In a light aircraft's hull, thin curved skins meet an upright inner wall at nearly a right angle. The wall's bare edge, 1.2 mm thick, is too narrow to glue to. A strip along the corner must give the skin something to bond to.

- The wall's inner face is flat and 697 mm from the craft's centre.
- The skin's inside follows an ellipsoid of 2,400 mm radius and 366 mm half height, less 0.8 mm.
- Metal fittings, 44 mm wide, stand in the same corner, centred 275 mm to each side of the middle. They take the bolt loads; this strip takes none.
- Ribs cross the corner with notches that reach 30 mm from the wall and 23 mm from the skin. Leave part of each notch open for drainage.
- Damp is likely, and every gram counts.
- 240 a year.

With no bolt load to carry, the strip can be rigid closed-cell foam, which is light and takes up no water. It is cut from 12 mm board.

It is 504 mm long and ends 1 mm short of the fittings. Its height is 18 mm in the middle, so it passes the ribs' notches, and its 12 mm thickness leaves 18 mm of each notch open to drain.

The upper edge is an arc that drops 2.1 mm towards the ends, as the skin does. The skin also falls away from the wall, by about 0.6 mm across the strip. I size the arc for the low side and leave the edge square; glue fills the thin wedge that remains. The result is a 12 mm land in place of a 1.2 mm edge.

The model, in CadQuery:

```python
"""Root cleat. Bonded along the root wall's upper or lower edge, between the fittings, it gives the skin a glue land.

Drawn lying down, for the upper edge: x runs along the wall from its middle, and y is the height over the hull's middle plane.
z = 0 is the wall's inner face, and z points away from the craft's centre.
"""

import math
import cadquery as cq

SKIN = 0.76
WALL = 1.21
BOND = 0.1  # glue line
HULL_R, HULL_H = 2400, 366
SECTOR = 60
SPINE_T = 12
CLEAT_H = 18
POST_AT = 750
POST_WIDE = 101.6
RAIL = 38.1
COS, SIN = math.cos(math.radians(SECTOR / 2)), math.sin(math.radians(SECTOR / 2))
RAIL_AT = POST_AT * COS + POST_WIDE / 2 * SIN
RAIL_OUT = RAIL_AT + RAIL / 2
ROOT_BOLT_Y = 275
RIVET_HEAD = 1.5
ROOT_X = RAIL_OUT + RIVET_HEAD
FITTING_W = 44
CLEAT_HALF = ROOT_BOLT_Y - FITTING_W / 2 - 1


def on_belly(radius):
    """The z of the hull's underside, this far from the craft's centre."""
    return -HULL_H * math.sqrt(1 - (radius / HULL_R) ** 2)


back = ROOT_X + WALL + SPINE_T
crown, end = (-on_belly(math.hypot(back, y)) - SKIN - BOND / 2 for y in (0, CLEAT_HALF))
cleat = (
    cq.Workplane("XY")
    .moveTo(CLEAT_HALF, end)
    .threePointArc((0, crown), (-CLEAT_HALF, end))
    .lineTo(-CLEAT_HALF, crown - CLEAT_H)
    .lineTo(CLEAT_HALF, crown - CLEAT_H)
    .close()
    .extrude(SPINE_T)
)

result = cleat
```
